A small air cylinder needs a soft stop at each end of its stroke, the same piece in both places. Datum is the flat seat behind it.

It is held on a neck of 7 mm diameter and 0.8 mm length that rises from the seat and ends under an 8 mm shoulder. At one end that shoulder is the piston rod, which runs on through the piece. At the other it is a button whose top is 1.3 mm above the seat, and the piece has to be pushed over it by hand. The opposing face is flat and must be met 2 mm above the seat. The bore round it is 16 mm; stay below 14 mm to leave the air a way past.

Each stop brings 0.11 J plus up to 201 N of air thrust. Air at only 1.2 bar must be able to start the piston away again. -10 to 60 °C, light grease, 20,000 pieces a year.

Urethane (TPU) takes repeated blows and grease, and stretches enough to snap on. At 20,000 a year a simple mould is worth having, parted on the flat back.

The ring is 13 mm outside and 2 mm thick. A 0.8 mm lip of 7 mm bore grips the neck; above it the hole opens to 8.2 mm and clears the 8 mm shoulder. Going over the button stretches the lip by 14%.

About 70 mm² of face meets the stop. If the ring gives 0.4 mm, the average force is 0.11 J / 0.4 mm + 201 N of air thrust = 476 N, or 6.8 MPa. At the button end 0.7 mm is available before metal touches, so the energy limit must be tested there with the air thrust on.

Four radial vents, 1 mm wide and 0.4 mm deep, cross the striking face. Without them the air would act only outside the ring at the start.

The part in build123d (millimetres):

```python
"""Bumper. The flat back, which lies on the seat, on z = 0."""

from build123d import *

BUMPER_D, BUMPER_T, BUMPER_BORE = 13, 2, 8.2
LIP_D, LIP_T = 7, 0.8  # the lip that grips the neck
VENTS, VENT_W, VENT_DEPTH = 4, 1, 0.4  # air reaches the whole piston at its stop
ON_BASE = (Align.CENTER, Align.CENTER, Align.MIN)
HANGING = (Align.CENTER, Align.CENTER, Align.MAX)

with BuildPart() as bumper:
    Cylinder(BUMPER_D / 2, BUMPER_T, align=ON_BASE)
    with Locations((0, 0, BUMPER_T)):
        CounterBoreHole(LIP_D / 2, BUMPER_BORE / 2, BUMPER_T - LIP_T)
        with PolarLocations(BUMPER_D / 2, VENTS):
            Box(BUMPER_D / 2, VENT_W, VENT_DEPTH, align=HANGING, mode=Mode.SUBTRACT)

result = bumper.part
```
